On the left of a drone's deck, a small support holds the hinge pin of a hatch. The pin is 2 mm thick and 12 mm long. Its axis runs across the aircraft, 116 mm forward of the aircraft's datum, which lies 3 mm behind the trailing edge at the wing's root, and 62 mm above the chord plane, and it must stand 6 mm clear towards the centre line, starting 104 mm out. The deck is 1.3 mm ABS, about 10 mm below the pin, and slopes down outward by some 30°. An M3 screw square to the deck can pass 114 mm out and 121 mm forward. Air suction puts about 6 N on the pin, and the hatch knocks it as it flies off. 100 a year.

The pin is level and the deck below it slopes, so the piece is an upright lug on a slanted foot. Printed in PA12, the foot takes the deck's exact curve and sits on an even glue line.

The lug is 6 mm thick, which is half the pin's length, so the other half stands free for the hatch. Its hole is 2.05 mm and the pin is glued in. A 3.6 mm radius round the axis leaves about 2.6 mm of nylon round the pin.

The load is small, but 1.3 mm ABS would dent under a narrow foot. The foot is therefore 18 x 17 mm and about 2 mm thick, bonded to the deck, with a 3.4 mm hole for the M3 screw that backs up the glue. The screw's head clears the lug by about 2.5 mm.

The model, in FreeCAD:

```python
"""Left lid bracket."""

import math

import FreeCAD as App
import Part
from FreeCAD import Vector

BOND = 0.12
DRAFT = math.tan(math.radians(4))
RUN, SKIRT = 60, 4  # the straight run that ends each section; how far a room reaches past the chord plane
ROW_STEP = 29
BODY_ROWS = [
    (750, -19, 142, 116, 126, 56, 24),
    (738, -18, 140, 115, 126, 54, 21),
    (702, -16, 130, 112, 124, 45, 7),
    (638, -12, 116, 104, 112, 36, 3),
    (576, -8, 100, 90, 82, 27, 2),
    (522, -4, 86, 75, 54, 18, 1.6),
    (474, -1, 77, 65, 38, 10.5, 1.6),
    (453, 3, 73, 61, 33, 6.5, 1.6),
]
LID_AXIS_Y = 116
LID_AXIS_Z = 62
BRACKET_X = 104
BRACKET_PAD = (114, 121, 15)


def body_row(x):
    """The body's row at x, on a cubic B-spline across the span."""
    rows = list(BODY_ROWS)
    for _ in range(3):
        rows.append(tuple(2 * b - a for a, b in zip(*rows[-2:])))
    k, t = divmod(abs(x) / ROW_STEP, 1)
    weights = ((1 - t) ** 3, 3 * t**3 - 6 * t * t + 4, -3 * t**3 + 3 * t * t + 3 * t + 1, t**3)
    return [sum(w * rows[abs(int(k) + j - 1)][i] for j, w in enumerate(weights)) / 6 for i in range(7)]


def row_point(row, s, run=RUN):
    """(y, height) on a row: s runs from 0 at the leading edge to 1 where the straight run begins, and to 2 at the tail."""
    lead, trail, a0, a1, a2, shoulder, tail = row
    if s > 1:
        return trail + run * (2 - s), tail + (shoulder - tail) * (2 - s)
    chord, u = lead - trail - run, s * s
    a3 = shoulder + (shoulder / 2 + chord * (shoulder - tail) / run) / 4
    z = s * sum(math.comb(4, i) * a * u**i * (1 - u) ** (4 - i) for i, a in enumerate((a0, a1, a2, a3, shoulder)))
    return lead - chord * u - DRAFT * z * (1 - u) ** 4, z


def skin_point(x, s):
    """The point of the outer skin at x and s."""
    return Vector(x, *row_point(body_row(x), s))


def inset_point(x, s, inset):
    """The same point, moved within its section to lie inset under the skin."""
    here = skin_point(x, s)
    along = skin_point(x, s + 1e-4) - here
    across = skin_point(x + 0.01, s) - here
    normal = along.cross(across).normalize()
    reach = inset / (normal.y**2 + normal.z**2)
    return Vector(x, here.y - normal.y * reach, here.z - normal.z * reach)


def half_section(x, inset):
    """The outline of one half at x: nose curve, straight run, rounded corner and drafted tail wall."""
    count = 16
    curve = [inset_point(x, (k / count) ** 1.25, inset) for k in range(count + 1)]
    trail, tail = row_point(body_row(x), 2)
    floor = -SKIRT
    shoulder, end = curve[-1], inset_point(x, 2, inset)
    corner = end + (shoulder - end) * ((trail + inset + DRAFT * tail - end.y) / (shoulder.y - end.y))
    foot = Vector(x, trail + inset + DRAFT * floor, floor)
    radius = 14 * tail / (tail + 26 + 5 * inset)
    start, stop = [corner + (p - corner).normalize() * radius for p in (shoulder, foot)]
    rim = [stop, foot, Vector(x, curve[0].y + DRAFT * SKIRT, floor), curve[0]]

    nose = Part.BSplineCurve()
    nose.interpolate(Points=curve, Parameters=[float(k) for k in range(count + 1)])
    rounding = Part.BezierCurve()
    rounding.setPoles([start, corner, stop])
    return Part.Wire([
        nose.toShape(),
        Part.makeLine(shoulder, start),
        rounding.toShape(),
        *[Part.makeLine(a, b) for a, b in zip(rim, rim[1:])],
    ])


def skin_z(x, y):
    """The z of the skin over (x, y)."""
    row = body_row(x)
    curve = sorted(row_point(row, s) for s in [k / 120 for k in range(121)] + [2])
    (y0, z0), (y1, z1) = next((a, b) for a, b in zip(curve, curve[1:]) if b[0] >= y)
    return z0 + (z1 - z0) * (y - y0) / (y1 - y0)


def skin_plane(x, y):
    """The plane that touches the skin over (x, y), its z pointing out."""
    across = Vector(2, 0, skin_z(x + 1, y) - skin_z(x - 1, y))
    along = Vector(0, 2, skin_z(x, y + 1) - skin_z(x, y - 1))
    normal = across.cross(along)
    return App.Placement(
        Vector(x, y, skin_z(x, y)),
        App.Rotation(along, normal.cross(along), normal, "ZXY"),
    )


def body_form(inset):
    """The room under the skin of the centre body's upper half, which runs past the seams."""
    count = 15
    sections = [half_section(k * ROW_STEP / 2, inset) for k in range(-count, count + 1)]
    return Part.makeLoft(sections, True, False, False, 8)


BRACKET_PLANE = skin_plane(*BRACKET_PAD[:2])


def make_right_lid_bracket():
    length, width, thickness = BRACKET_PAD[2] + 3, BRACKET_PAD[2] + 2, 4
    pad = Part.makeBox(length, width, thickness, Vector(-length / 2, -width / 2, -thickness / 2))
    pad = pad.makeFillet(1.5, [e for e in pad.Edges if abs(e.Length - thickness) < 1e-6])
    pad = pad.transformed(BRACKET_PLANE.toMatrix())

    left, right = LID_AXIS_Y - 3.6, LID_AXIS_Y + 3.6
    bottom = LID_AXIS_Z - 14
    top = Part.Arc(
        Vector(BRACKET_X, right, LID_AXIS_Z),
        Vector(BRACKET_X, LID_AXIS_Y, LID_AXIS_Z + 3.6),
        Vector(BRACKET_X, left, LID_AXIS_Z),
    ).toShape()
    sides = Part.makePolygon([
        Vector(BRACKET_X, left, LID_AXIS_Z),
        Vector(BRACKET_X, left, bottom),
        Vector(BRACKET_X, right, bottom),
        Vector(BRACKET_X, right, LID_AXIS_Z),
    ])
    lug = Part.Face(Part.Wire([top, *sides.Edges])).extrude(Vector(6, 0, 0))

    pivot = Part.makeCylinder(2.05 / 2, 7, Vector(BRACKET_X, LID_AXIS_Y, LID_AXIS_Z), Vector(1, 0, 0))
    hole = Part.makeCylinder(3.4 / 2, 10, Vector(0, 0, -5)).transformed(BRACKET_PLANE.toMatrix())

    bracket = pad.fuse(lug).removeSplitter()
    bracket = bracket.cut(body_form(-BOND / 2))
    return bracket.cut(pivot).cut(hole).removeSplitter()


part = make_right_lid_bracket()

result = part.mirror(Vector(0, 0, 0), Vector(1, 0, 0))
Part.show(result)
```
